A mower's 147 kg cutting deck hangs on four cranks, and this arm joins a near crank's hub to the deck. The hub offers a 36 mm spigot with a shoulder; the deck's pin is 9.75 mm in diameter, parallel to the hub's axis and 160 mm from it. Between the shoulder and the deck's lug there are 11 mm, which must also hold a 2 mm washer. The crank swings 56 degrees, and on uneven ground two of the four arms may carry the whole deck, 720 N each. It is wetted and dusted daily; plan for 1,000 a year.

This is a flat lever with one load in its plane, so I cut it by laser from 8 mm S355. With the washer that leaves 1 mm of the 11 mm free.

The outline runs in tangents from a 28 mm radius at the hub to a 15 mm radius at the pin, because the bending moment falls toward the pin. At the hub the moment is 720 N × 160 mm = 115 N·m. The section through the hole, with the hub's own help left out, has a modulus of 8 × (56³ − 36.2³) / (6 × 56) = 3,050 mm³. The stress is 38 MPa, so thickness is not set by strength alone: a thin arm would also bend sideways when the deck drags on a slope.

The 36.2 mm hole slips over the spigot and is welded. The 10 mm hole gives the pin 0.25 mm of play, enough for a plated pin to enter a painted linkage.

The part in CadQuery (millimetres):

```python
"""Lift arm."""

import math
import cadquery as cq

LIFT_ARM, LIFT_ANGLE = 160, 28  # raised, the arms stand this far above level
CRANK_T, CRANK_EYE_R, CRANK_HUB_R = 8, 15, 28
CRANK_HUB_D = 36
PIN_HOLE = 10

# the straights touch hub and eye at this angle from the arm's centreline
touch = math.acos((CRANK_HUB_R - CRANK_EYE_R) / LIFT_ARM)
c, s = math.cos(touch), math.sin(touch)

# drawn along +X, then swung up to the raised position
plate = (
    cq.Workplane("XY")
    .moveTo(CRANK_HUB_R * c, -CRANK_HUB_R * s)
    .lineTo(LIFT_ARM + CRANK_EYE_R * c, -CRANK_EYE_R * s)
    .threePointArc((LIFT_ARM + CRANK_EYE_R, 0), (LIFT_ARM + CRANK_EYE_R * c, CRANK_EYE_R * s))
    .lineTo(CRANK_HUB_R * c, CRANK_HUB_R * s)
    .threePointArc((-CRANK_HUB_R, 0), (CRANK_HUB_R * c, -CRANK_HUB_R * s))
    .close()
    .extrude(CRANK_T)
    .faces(">Z").workplane(origin=(0, 0, 0))
    .hole(CRANK_HUB_D + 0.2)
    .faces(">Z").workplane(origin=(0, 0, 0))
    .pushPoints([(LIFT_ARM, 0)])
    .hole(PIN_HOLE)
)

result = plate.rotate((0, 0, 0), (0, 0, 1), 180 - LIFT_ANGLE)
```
